An air piston for a 20 mm bore is split in two. This is the rear half: it seals, guides the piston and works the rear cushion. Datum: the joint face toward the front half; depths run rearward.

The front half offers a 10.96 mm pilot that enters 3 mm and seats there, and an M8 stud 12 mm long beyond. The joint gets 4 N m, with this half turned by a key from its rear end. A ring magnet, 19 mm outside and 12 inside, lies against the datum face.

This half carries an acetal wear ring, 19.75 outside, 17 inside and 12 long, and a U-cup 14 × 20 × 3 that seals against pressure from behind. It ends in something that closes an 8 mm lip seal, in a 9 mm passage, for the last 10 mm of stroke. The pressure face is at 25; the lips are 3 mm behind it at the end of the stroke. Force 220 N. Yearly: 300.

The wear ring decides the layout: it goes next to the joint, on a 16.9 mm seat 12.2 mm long, and the magnet traps it there, so it needs no split. The body behind it is 19.4 mm across and never touches the bore. The U-cup has a 14 mm groove, 3.5 wide, with a 2.5 mm flange behind it.

The part is turned from 6061-T6. Pilot bore, thread, ring seat and groove come in one chucking, so the ring runs true to the front half. The M8 thread goes 18 mm deep, which takes the 3 mm pilot and the 12 mm stud with room to spare.

A spear, 8 mm across and 16 long, closes the cushion seal; its last 3 mm taper to 7 mm. A 4 mm hexagon socket is broached into its tip, with 1.2 mm of wall at the corners. Solid metal between socket and thread keeps air from leaking through.

The model, in CadQuery:

```python
"""Piston cap. The rear half, which carries the wear ring.

Its pressure face is at z = 0 and the joint face, the brief's datum, at z = -25; +z points to the rear.
"""

import math
import cadquery as cq

EDGE = 0.4
BORE = 20
LEAD_IN = 0.5
PISTON_CUP = (14, BORE, 3)
CUP_PLAY = 0.5  # a groove is this much longer than its cup
PISTON_D = BORE - 0.6
PISTON_CAP_L = 25
PISTON_FLANGE = 2.5
PISTON_HEX = 4
PISTON_SOCKET = 4
PISTON_PILOT_D, PISTON_PILOT_L = 11, 3  # H7 in the cap; the piston seats on its floor
SPEAR_D, SPEAR_L, SPEAR_TAPER, SPEAR_TIP_D = 8, 16, 3, 7
PISTON_M = 8
PISTON_PITCH = 1.25
PISTON_CAP_TAPPED, PISTON_CAP_DRILLED = 18, 20.5
WEAR_ID = 17
WEAR_L = 12
RING_PLAY = 0.2  # the wear ring's play along its seat; it has half of this on the diameter
CONE = math.tan(math.radians(31))  # height of a 118 degree drill point over its radius


def turned(*points):
    """A solid turned about the z axis, from (diameter, z) points."""
    return cq.Workplane("XZ").polyline([(d / 2, z) for d, z in points]).close().revolve(360, (0, 0), (0, 1))


def groove(inner, outer, z, width):
    """A square groove from z upward, between two diameters."""
    return turned((inner, z), (outer, z), (outer, z + width), (inner, z + width))


def core(d, pitch):
    """The tap drill."""
    return round(d - pitch + 0.01, 1)


def hex_socket(z, across, depth):
    """A broached socket down from z, over a pilot hole with chip room."""
    d = across + 0.05
    floor = z - depth - 0.5
    pilot = turned((0, z), (d, z), (d, floor), (0, floor - d / 2 * CONE))
    hexagon = cq.Workplane("XY", origin=(0, 0, z)).polygon(6, across / math.cos(math.radians(30))).extrude(-depth)
    return pilot.union(hexagon)


def tapped_bore(z):
    """The chamfered pilot, the blind thread and the rest of its core hole, up from z."""
    core_d = core(PISTON_M, PISTON_PITCH)
    return turned(
        (0, z),
        (PISTON_PILOT_D + 2 * EDGE, z),
        (PISTON_PILOT_D, z + EDGE),
        (PISTON_PILOT_D, z + PISTON_PILOT_L),
        (PISTON_M, z + PISTON_PILOT_L),
        (PISTON_M, z + PISTON_CAP_TAPPED),
        (core_d, z + PISTON_CAP_TAPPED),
        (core_d, z + PISTON_CAP_DRILLED),
        (0, z + PISTON_CAP_DRILLED + core_d / 2 * CONE),
    )


SPEAR_OUTLINE = [(SPEAR_TIP_D, SPEAR_L), (SPEAR_D, SPEAR_L - SPEAR_TAPER), (SPEAR_D, 0), (PISTON_D - 2 * LEAD_IN, 0), (PISTON_D, -LEAD_IN)]
PISTON_GROOVE_W = PISTON_CUP[2] + CUP_PLAY
WEAR_SEAT_D = WEAR_ID - RING_PLAY / 2

seat = WEAR_L + RING_PLAY - PISTON_CAP_L
result = (
    turned((0, SPEAR_L), *SPEAR_OUTLINE, (PISTON_D, seat), (WEAR_SEAT_D, seat), (WEAR_SEAT_D, EDGE - PISTON_CAP_L),
           (WEAR_SEAT_D - 2 * EDGE, -PISTON_CAP_L), (0, -PISTON_CAP_L))
    .cut(groove(PISTON_CUP[0], BORE, -PISTON_FLANGE - PISTON_GROOVE_W, PISTON_GROOVE_W))
    .cut(tapped_bore(-PISTON_CAP_L))
    .cut(hex_socket(SPEAR_L, PISTON_HEX, PISTON_SOCKET))
)
```
